A fixed axle through the running gear of a 0.28 kg robot; a wheel turns on each end. Positions in mm from the robot's middle, along the axle:
- Seats in a moulded plastic carrier, bored 2.98: from -15.0 to -12.5, and from +6.8 to +9.8. The axle goes in from the negative side and must stop at the right depth.
- Wheels, bored 3.2: one from -23.0 to -16.4, the other from +10.0 to +23.0.
- Hub caps, 5.4 across, keep the wheels on. Their inner faces stand at ±23.2, and they may reach to ±26.1.
- Worst load: a fall down a stair, an estimated 160 N on either wheel, at ±21.2.
- Damp air at times, and pet hair; no oil.
- 200,000 a year.

The positive wheel overhangs its seat by 21.2 - 9.8 = 11.4 mm. On a 3 mm axle, 160 N gives 160 x 11.4 / 2.65 mm³ = 690 MPa. Soft stainless steel would bend, so I take grade 420, hardened to 45 HRC, which also resists rust and wear.

The axle is 50.4 mm long. A collar, 5 mm across and 1.2 mm thick, stops against the carrier at -15.0 and sets the depth. Its outer face also keeps the wheel off the carrier.

Both ends are thinned to 2.4 mm for the hub caps. Each cap bottoms on the axle's end, so the length sets the wheels' end play without a gauge. The thin end also passes through both seats without scraping them, though it is knurled to grip its cap. A short cone leads up to the full diameter.

Heading forms the collar without cutting away a 5 mm bar.

CAD program (CadQuery, mm):

```python
"""Axle, along z from its negative end: z = 0 lies 25.2 to the negative side of the robot's middle. It is knurled where it is pressed in; the knurls aren't drawn."""

import cadquery as cq

AXLE_D = 3
AXLE_L = 50.4
COLLAR_D, COLLAR_X, COLLAR_T, AXLE_END_D, AXLE_END_L, AXLE_CONE = 5, 15, 1.2, 2.4, 2.1, 0.5
PIN_CHAMFER = 0.2


def axle_profile():
    """Radius and length from the negative end: a thinner end for each hub cap, and a collar that stops on the carrier."""
    r, end, c, collar = AXLE_D / 2, AXLE_END_D / 2, PIN_CHAMFER, AXLE_L / 2 - COLLAR_X
    tip = [(0, 0), (end - c, 0), (end, c), (end, AXLE_END_L), (r, AXLE_END_L + AXLE_CONE)]
    return [*tip, (r, collar - COLLAR_T), (COLLAR_D / 2, collar - COLLAR_T), (COLLAR_D / 2, collar), (r, collar), *((x, AXLE_L - z) for x, z in tip[::-1])]


profile = axle_profile()

result = cq.Workplane("XZ").polyline(profile).close().revolve(360, (0, 0), (0, 1))
```
